Technicians reach a robot's computer through an opening in its back. This cover closes the opening and carries what they plug into. Datum: the opening's middle.

- Opening: 110 wide, 180 high, corners 12, in a flat 3 mm plastic wall.
- Screw points for 2.9 mm tapping screws at 66 to each side, 85 up and down.
- A 60 mm fan, with its screws on a 50 mm square, blows out through the cover. The air must also come in through the cover, away from the fan.
- Network socket, USB socket and brake release button: each for a 22 mm panel hole, with a 28 mm nut behind.
- No air opening wider than 5 mm, as children will poke at it.
- Removed often, painted like the shell, 150 a year.

The wall is flat, so the cover can be flat too: one piece of 3 mm ABS sheet, cut with all its holes and painted. It needs no tool.

At 150 x 210 mm it overlaps the opening by 20 mm at the sides and 15 mm above and below, which takes in the four 3.4 mm screw holes.

The fan sits 45 mm above the middle, behind five slots. Seven longer slots lie below it. All are 4.5 mm wide. The inlet has about 2,600 mm² against 1,150 for the outlet, and 26.5 mm of closed sheet between them keeps warm air from going straight back in.

The three 22.3 mm holes stand in a row, 36 mm apart and 72 mm below the middle. Their 28 mm nuts clear each other by 8 mm and stay inside the opening.

CAD program (FreeCAD, mm):

```python
"""Hatch."""

import FreeCAD as App
import Part
from FreeCAD import Vector

CLEAR = {3: 3.4, 4: 4.5, 5: 5.5, 6: 6.6}  # clearance holes, ISO 273 medium
WALL = 3  # ABS sheet


def grid(xs, ys):
    return [(x, y) for x in xs for y in ys]


def corners(x, y, x0=0, y0=0):
    return grid((x0 + x, x0 - x), (y0 + y, y0 - y))


HATCH_SIZE = (150, 210)
HATCH_HOLES = corners(66, 85)
FAN_UP = 45
FAN_HOLES = corners(25, 25, 0, FAN_UP)
STOP_HOLE = 22.3
INLET_DOWN, PORTS = 26, grid((36, 0, -36), (-72,))  # network, USB and the brakes' release button, in the hatch

thickness = WALL


def hole(x, y, diameter):
    return Part.makeCylinder(diameter / 2, thickness + 2, Vector(x, y, -1))


def slot(y, length, width):
    r = width / 2
    c = length / 2 - r
    a, b = Vector(-c, y - r, -1), Vector(c, y - r, -1)
    d, e = Vector(c, y + r, -1), Vector(-c, y + r, -1)
    wire = Part.Wire([
        Part.LineSegment(a, b).toShape(),
        Part.Arc(b, Vector(c + r, y, -1), d).toShape(),
        Part.LineSegment(d, e).toShape(),
        Part.Arc(e, Vector(-c - r, y, -1), a).toShape(),
    ])
    return Part.Face(wire).extrude(Vector(0, 0, thickness + 2))


width, height = HATCH_SIZE
piece = Part.makeBox(width, height, thickness, Vector(-width / 2, -height / 2, 0))
piece = piece.makeFillet(12, [e for e in piece.Edges if e.BoundBox.ZLength > thickness / 2])

cuts = [hole(x, y, CLEAR[3]) for x, y in HATCH_HOLES]
cuts += [hole(x, y, STOP_HOLE) for x, y in PORTS]  # IEC 60947-5-1, 22 mm
cuts += [hole(x, y, CLEAR[4]) for x, y in FAN_HOLES]
cuts += [slot(FAN_UP + 8 * i, 52, 4.5) for i in range(-2, 3)]  # air out
cuts += [slot(-INLET_DOWN + 8 * i, 84, 4.5) for i in range(-3, 4)]  # air in

result = piece.cut(Part.makeCompound(cuts))
Part.show(result)
```
